The last segment of a prosthetic finger anchors the cord that curls it and carries a rubber grip pad. From its only pivot to the fingertip is 25 mm; it is 15 mm wide, with the back 5.8 mm above the pivot. It closes by 50° against a neighbour whose face leans back 25°, and must not bend backward. A rubber dumb-bell joins them, 6 mm wide, with 4 mm heads 13.6 mm apart on a 2.6 mm thick web, centred on the pivot. The 1 mm cord enters 5.5 mm from the pivot on the palm side and pulls up to 75 N on a knot some 3 mm thick, which must be reachable for a new cord. The pad is a strip 9.5 mm long and 1.5 mm thick, bent to 6.5 mm inside radius over 200° round the palm side. It should look like a finger. Thirty a year.

Knot and pad both want the front of the fingertip, so I place them at different depths. The cord's 2 mm bore ends in a 3.5 mm pocket that opens at the tip, where the knot can be glued and later dug out. A 3 mm knot covers 3.9 mm² of the pocket's shoulder, so 75 N presses on it with about 19 MPa, well below the 50 MPa or so that PLA bears. Nearly 1.5 mm of plastic remains between pocket and pad.

The pad's seat is sunk to a 6.5 mm radius in a tip of 7.5 mm. That leaves a step of 0.5 to 1 mm behind the pad to shield its rear edge, while the rubber still stands at least 0.5 mm proud and touches first.

The joint face leans 25° and shuts on its neighbour at 50°. The keyhole is open at one side and, from the pivot inward, leans 2° toward the palm, to press the tip straight.

A rounded end and a sunk nail make it read as a finger. It is printed upright in PLA, so the back shows no layer steps.

CAD program (CadQuery, mm):

```python
"""Middle tip."""

import math
import cadquery as cq

GLUE = 0.2  # bond line, and the play of pieces that are pushed together
PLAY = 0.3  # printed pieces that slide or turn
FAR = 120  # reach of cutting tools
length, width, back = 25, 15, 5.8
wedge, lever = 50, 5.5
FACE_GAP = 0.1
SOLE = 0.5
NAIL_DEPTH = 0.7
WEB, HEAD, SPAN, LINK_WIDTH, FREE = 2.6, 4, 13.6, 6, 8.4  # dumb-bell of 85 Shore A, cut from rubber since no printer takes TPU
BIAS = 2  # from the pivot inward, each keyhole leans so far toward the palm: the links press the digits straight, and the cords hold them as they rest
LIP, LIP_RAMP, SIDE_WAY = 0.3, 2, 14  # a link slides in from the side, over this lip in the way of each head
DOME = 0.47  # length of a tip's round end, in widths
PAD_T = 1.5
PAD_L = 9.5
PAD_WRAP = 200
PAD_SHORT = 3.5
PAD_R = 6.5
CORD_BORE = 2
KNOT_D = 3.5
KNOT_DEPTH = 5.5


def link_pocket():
    """The keyhole that holds a link, with a mouth that flares for its web to bend. It is open toward -Y, where the link slides in."""
    half = LINK_WIDTH / 2 + GLUE
    x, r = -SPAN / 2, HEAD / 2
    web = cq.Workplane("XZ", origin=(0, half, 0)).rect(SPAN, WEB).extrude(2 * half + SIDE_WAY)
    head = cq.Workplane("XZ", origin=(x, 0, 0)).circle(r).extrude(half, both=True)
    mouth = cq.Workplane("XZ").ellipse(FREE / math.sqrt(3), WEB).extrude(half, both=True)
    side_way = (
        cq.Workplane("XY", origin=(x, 0, 0))
        .polyline([(0, -half), (r - LIP, -half), (r + 0.1, -half - LIP_RAMP), (r + 0.1, -half - SIDE_WAY), (0, -half - SIDE_WAY)])
        .close()
        .revolve(360, (0, 0, 0), (0, 1, 0))
    )
    return web.union(head).union(mouth).union(side_way)


def joint_gap(flare=0.7):
    """What the joint takes from the tip: the backs meet when straight, the fronts at the limit."""
    reach, land = 50, back - 1.8
    lean = math.tan(math.radians(wedge / 2))
    points = [(0, land), (0, 1.5), (0.5, 0.8), (0.5, -0.5 / lean), (reach * lean, -reach), (-reach, -reach), (-reach, reach),
              (flare * (reach - land), reach)]
    return cq.Workplane("XZ").polyline([(-(x + FACE_GAP), z) for x, z in points]).close().extrude(FAR / 2, both=True)


def pad_seat():
    """What a tip gives up for its pad, whose edges lie behind the step that is left."""
    deep = 2 * PAD_T
    return (
        cq.Workplane("XY")
        .center(PAD_L + PLAY - FAR / 2, PAD_R + deep / 2)
        .rect(FAR, deep)
        .revolve(PAD_WRAP + 4, (-FAR / 2, -PAD_R - deep / 2, 0), (FAR / 2, -PAD_R - deep / 2, 0))
        .rotate((0, 0, 0), (1, 0, 0), 268 - PAD_WRAP / 2)
    )


r, dome = width / 2, DOME * width
lean = math.radians(wedge / 2)
inlet_x, cord_z = -lever * math.sin(lean), -lever * math.cos(lean)
outlet_x = KNOT_DEPTH - KNOT_D / 2 - length
sole = back - width + SOLE

tip = (
    cq.Workplane("XZ", origin=(0, 0, back - r))
    .moveTo(dome, 0)
    .lineTo(dome, r)
    .lineTo(dome - length, r)
    .ellipseArc(dome, r, 90, 180)
    .close()
    .revolve(360, (0, 0, 0), (1, 0, 0))
)

nail = (
    cq.Workplane("XY", origin=(2.5 + 0.33 * width - length, 0, back - r))
    .rect(0.66 * width, 0.6 * width)
    .extrude(width)
    .edges("|Z")
    .fillet(0.26 * width)
    .cut(tip.translate((NAIL_DEPTH / 2, 0, -NAIL_DEPTH)))
)

# the knot's pocket
knot = cq.Workplane("YZ", origin=(outlet_x + KNOT_D / 2, 0, cord_z)).circle(KNOT_D / 2).extrude(-width - KNOT_D)

cord = (
    cq.Workplane("YZ", origin=(outlet_x - CORD_BORE, 0, cord_z))
    .circle(CORD_BORE / 2)
    .extrude(inlet_x - outlet_x + 2 * CORD_BORE)
)

segment = (
    tip.cut(nail)
    .cut(knot)
    .cut(pad_seat().translate((PAD_SHORT - length, 0, back - r)))
    .cut(joint_gap())
    .cut(link_pocket().rotate((0, 0, 0), (0, 1, 0), -BIAS))
    .cut(cord)
)

# flat on the palm side
result = segment.intersect(cq.Workplane("XY", origin=(0, 0, sole)).box(FAR, FAR, FAR, centered=(True, True, False)))
```
